A tractor's front wheels steer about two upright pins, and its front beam rocks on a third, level one. One pin should serve all three places.

- It passes through a fork of two steel plates, 10 or 12 mm thick, with 25 mm reamed holes. Their outer faces are 162 mm apart.
- Between the plates it runs in bronze bushes of 25 mm bore.
- It must not turn in the fork, and securing it must not squeeze the plates together.
- Worst load: 5 kN across the pin, 32.5 mm inside the middle of one plate.
- At the upright pins' lower end there is room for 15 mm below the plate; at the other end, 40 mm.
- Part turns in both directions, greased, with dirt and water about.
- 450 a year.

Bending is modest: at most 5,000 × 32.5 = 163 N m, or 107 N/mm² in a 24.9 mm shank. Wear against the bronze matters more. The pin is therefore 42CrMo4, turned, induction hardened along the shank and ground.

A head 35 mm across and 8 thick bears on one plate. Under it, 9 mm of the shank is 25.04 mm in diameter and presses into the plate's hole, which stops the pin turning. The rest, at 24.9 mm, slides through the bushes with 0.1 mm of play.

The shank is 162.5 mm long, 0.5 more than the fork. A nut on the M20 × 1.5 end therefore seats on the pin's own shoulder and can't draw the plates together. A 17.5 mm groove between shoulder and thread gives the threading tool its run-out.

The model, in CadQuery:

```python
"""Kingpin. Also the pin that the beam rocks on. The seat under its head is pressed in.

Drawn head up, with z = 0 under the head. The upright pins stand head down: the thread's end reaches 19.5 mm past the plate, and only the upper end has room for that.
"""

import cadquery as cq

BEAM_TOP_Z = 257
AXLE_THREAD = (20, 1.5)
BEAM_BOTTOM_Z = 95
PIN_D = 25
PIN_GRIP = BEAM_TOP_Z - BEAM_BOTTOM_Z
PIN_SHANK = PIN_GRIP + 0.5  # the nut seats on the pin's shoulder, and can't draw the fork shut
edge = 0.5

thread_r = AXLE_THREAD[0] / 2
relief_r = 17.5 / 2
shank_r = (PIN_D - 0.1) / 2
seat_r = (PIN_D + 0.04) / 2
head_r = 35 / 2

result = (
    cq.Workplane("XZ")
    .polyline([
        (0, -PIN_SHANK - 19),
        # thread
        (thread_r - edge, -PIN_SHANK - 19),
        (thread_r, -PIN_SHANK - 19 + edge),
        (thread_r, -PIN_SHANK - 3),
        # relief
        (relief_r, -PIN_SHANK - 3),
        (relief_r, -PIN_SHANK),
        # shank
        (shank_r - edge, -PIN_SHANK),
        (shank_r, -PIN_SHANK + edge),
        (shank_r, -9),
        # pressed seat
        (seat_r, -9 + seat_r - shank_r),
        (seat_r, 0),
        # head
        (head_r - edge, 0),
        (head_r, edge),
        (head_r, 8 - edge),
        (head_r - edge, 8),
        (0, 8),
    ])
    .close()
    .revolve(360, (0, 0, 0), (0, 1, 0))
)
```
